Under the edge of a robot's removable deck runs a foam strip that keeps spray out. It needs something to be squeezed against, fixed to the inside of the body's skin. Four alike pieces per robot make the round, 240 a year.
- The skin is 2 mm aluminium sheet; inside it measures 746 × 512 mm with R68 corners.
- The strip is 5 mm wide and starts 1 mm in from the skin. It is 5 mm high when free and must be squeezed to 3.5 mm under the deck's lower face.
- Skin and ledge are lowered together over a frame plate of 730 × 496 mm with R60 corners, whose top touches the deck. They must not catch on it.
- It carries only the foam's push; the payload goes through the frame plate.

The space between skin and frame plate is 8 mm. A 7 mm wide ledge fills it but for 1 mm, so the body still drops over the plate. The foam lies from 1 to 6 mm from the skin, so the ledge supports its whole width with 1 mm to spare.

I cut it by laser from 2 mm 5052, the same sheet as the skin, so that it can be welded to it. A complete ring would waste the sheet inside it. A quarter, with one R68 corner and two straight arms that end on the centre lines, nests closely. It is flat and has no marked face, so the same piece turned over fits the next corner, and one cutting file serves all four.

It has no holes or folds: the foam's push is small and the skin supports the ledge along its whole outer edge.

The model, in build123d:

```python
"""Shell ledge. A quarter of the ledge, about its middle plane."""

from build123d import *

SHEET = 2  # thickness of the aluminium sheet, for skin and ledge alike
LENGTH, WIDTH, CORNER = 750, 516, 70
LEDGE_W = 7


def plan(inset):
    """The body's outline from above, so far inside the shell's outer face."""
    with BuildSketch() as sketch:
        RectangleRounded(LENGTH - 2 * inset, WIDTH - 2 * inset, CORNER - inset)
    return sketch.sketch


with BuildPart() as ledge:
    with BuildSketch():
        add(plan(SHEET))
        add(plan(SHEET + LEDGE_W), mode=Mode.SUBTRACT)
        Rectangle(LENGTH, WIDTH, align=(Align.MIN, Align.MIN), mode=Mode.INTERSECT)
    extrude(amount=SHEET / 2, both=True)

result = ledge.part
```
